This body carries two ceramic rings that guide the live 2.8 mm tube of a small-hole EDM drill. Measured from the holder's flat underside, a 6 H7 bore takes a 9 mm shank above it, and a flat-point M4 screw, 2.5 mm across, presses at +5.2 mm with up to 1,250 N. On the same axis sit a ring 5.01 ±0.002 mm across, from -20.9 to -16.9, and one 4.51 ±0.002 mm across, from +6.8 to +8.8; each goes in from its own end, against a stop, and must resist 20 N toward the work. The body must stay 0.25 mm off the tube, and a tip sliding down inside must enter the lower ring's 4.2 mm cone. The tube also pushes 5 N sideways at the lower ring. At work, deionised water runs inside the tube. For cleaning, with the tube out, a nozzle held to the barrel below the holder must rinse sludge out at the nose with water at 1 bar. We make 10,000 a year.

The screw's 1,250 N governs the shank. It bears on a 5.5 mm waist between two 5.994 mm lands, so burrs stay below the fit. The passage is 3.5 mm: 0.35 mm clear of the tube, narrower than the 4.2 mm cone, and leaving a 1 mm wall under the screw. The upper pocket stops at +6.8 mm, where the waist's flat ends.

Stainless 303 bar suits turning in this number; how it stands up to deionised water is to be tested. The pockets are ground to 5 and 4.5 mm, ±0.002, which grips the rings by 0.006 to 0.014 mm. The upper ring's grip swells the land around it by up to about 0.008 mm, enough to jam in a 6 mm bore, so both lands are ground to size with the rings in. The pockets' mouths have 0.2 mm lead-ins, and the lower pocket is 4.1 mm deep, so a steel rim stands 0.1 mm proud of the ceramic.

The 8 mm barrel forms the shoulder, and a relief groove at its root lets it seat flat. A 1 mm hole through one wall, 12.2 mm below the holder, lets the rinse into the passage; it leaves through the lower ring. The upper ring's bore must be plugged meanwhile, or part of the water leaves at the top.

CAD program (CadQuery, mm):

```python
"""Body, along z from the nose up; the holder's underside is at z = 21."""

import cadquery as cq

LENGTH = 30
BARREL_D = 8
HOLDER_D, SHANK_L = 6, 9  # trade-standard 6 x 9 EDM guide shank, h7 in the holder's H7 bore
SHANK_PLAY = 0.006  # lands ground to the middle of h7
SHANK_D = HOLDER_D - SHANK_PLAY
BARREL_L = LENGTH - SHANK_L
NOSE_D, NOSE_L = 6.4, 1
EDGE = 0.25  # chamfer at the shoulder and at the shank's end
MOUTH = 0.2
END_LAND = 1.7
WAIST_D, WAIST_L = 5.5, 4.2  # seat of the holder's side screw
FLANK_L = 0.5
WAIST_R = 0.5  # blends the flanks into the seat
RELIEF_L = 0.8  # as deep as the waist, so that the shoulder seats flat
RELIEF_R = 0.2
WAIST_TOP = LENGTH - END_LAND
WAIST_FOOT = WAIST_TOP - WAIST_L
RELIEF_TOP = BARREL_L + RELIEF_L
SHANK_STEPS = [  # (diameter, z) from the end land to the shoulder
    (SHANK_D, WAIST_TOP), (WAIST_D, WAIST_TOP - FLANK_L),
    (WAIST_D, WAIST_FOOT + FLANK_L), (SHANK_D, WAIST_FOOT),
    (SHANK_D, RELIEF_TOP), (WAIST_D, RELIEF_TOP - FLANK_L),
    (WAIST_D, BARREL_L),
]
PASSAGE_D = 3.5  # keeps the steel clear of the live electrode
SIDE_HOLE_D, SIDE_HOLE_Z = 1, 8.8
LOWER_D = 5
LOWER_L = 4
RECESS = 0.1  # the steel rim guards the ceramic
LOWER_DEPTH = LOWER_L + RECESS
UPPER_D = 4.5
UPPER_DEPTH = END_LAND + FLANK_L  # leaves the full wall under the screw's seat

section = [
    (0, 0), (NOSE_D / 2, 0), (BARREL_D / 2, NOSE_L),
    (BARREL_D / 2, BARREL_L - EDGE), (BARREL_D / 2 - EDGE, BARREL_L),
    *[(d / 2, z) for d, z in reversed(SHANK_STEPS)],
    (SHANK_D / 2, LENGTH - EDGE), (SHANK_D / 2 - EDGE, LENGTH), (0, LENGTH),
]
body = cq.Workplane("XZ").polyline(section).close().revolve(360, (0, 0, 0), (0, 1, 0))

# Both ends of the screw's seat
body = (
    body.edges("%CIRCLE")
    .filter(lambda e: WAIST_FOOT + FLANK_L / 2 < e.Center().z < WAIST_TOP - FLANK_L / 2)
    .fillet(WAIST_R)
)
# Inner corner of the shoulder
body = (
    body.edges("%CIRCLE")
    .filter(lambda e: e.radius() < HOLDER_D / 2 and e.Center().z < BARREL_L + RELIEF_R / 2)
    .fillet(RELIEF_R)
)

# Passage, with a pocket at each end
for face, d, depth in (("<Z", LOWER_D, LOWER_DEPTH), (">Z", UPPER_D, UPPER_DEPTH)):
    body = body.faces(face).workplane(origin=(0, 0, 0)).cboreHole(PASSAGE_D, d, depth)
    body = body.faces(face).workplane(origin=(0, 0, 0)).cskHole(d, d + 2 * MOUTH, 90, depth)

# Side hole, through one wall
side_hole = cq.Workplane("XZ").center(0, SIDE_HOLE_Z).circle(SIDE_HOLE_D / 2).extrude(BARREL_D)

result = body.cut(side_hole)
```
